A 25 mm reference sphere stands on the measuring table, and the probe touches it to find its own position. Design the foot that holds its post.

The datum is the axis of an M12 threaded insert in the granite, whose top is 0.5 mm below the surface. The foot is held by this one insert. The post is 20 mm in diameter and 103 mm tall, with an M8 stud 11 mm long. It stands 43 mm in front of the insert and 6 mm to the left. A bent stem brings the sphere back over the insert, about 180 mm above the table.

Probing forces are tiny, but the sphere must not shift or rock during a measurement, and hands will knock it. It is moved between inserts often, with a hex key. 200 a year.

One screw has to hold a tall post steady, so the foot needs a wide flat face on the granite. I use a disc of 100 mm, turned from stainless 303, which stays clean without paint and cuts well.

Its centre lies 25 mm in front of the insert. That places both the screw and the post well inside the rim, and the sphere above the foot. The insert is slightly sunk, so the disc rests on granite alone.

The M12 screw is countersunk and leaves nothing standing up. About 20 mm remain between its head and the post, enough for the key.

The disc is 12 mm thick. The post's 11 mm stud fits without reaching the table, and more than 5 mm of full bore is left under the countersink. The M8 thread goes right through. A 2 mm chamfer takes the sharp edge off the top, where hands grip it.

CAD program (CadQuery, mm):

```python
"""Sphere base."""

import cadquery as cq

SPHERE_BASE_D, SPHERE_BASE_T, SPHERE_BASE_Y = 100, 12, -25
SPHERE_POST_AT = (-6, -43)
SPHERE_SCREW_D = 12
CLEARANCE = {12: 13.5}


def make_sphere_base():
    return (
        cq.Workplane("XY")
        .moveTo(0, SPHERE_BASE_Y)
        .circle(SPHERE_BASE_D / 2)
        .extrude(SPHERE_BASE_T)
        .faces(">Z")
        .edges()
        .chamfer(2)
        .faces(">Z")
        .workplane(origin=(0, 0, SPHERE_BASE_T))
        .cskHole(CLEARANCE[SPHERE_SCREW_D], 2 * 1.12 * SPHERE_SCREW_D, 90)
        .pushPoints([SPHERE_POST_AT])
        .hole(8)
    )


result = make_sphere_base()
```
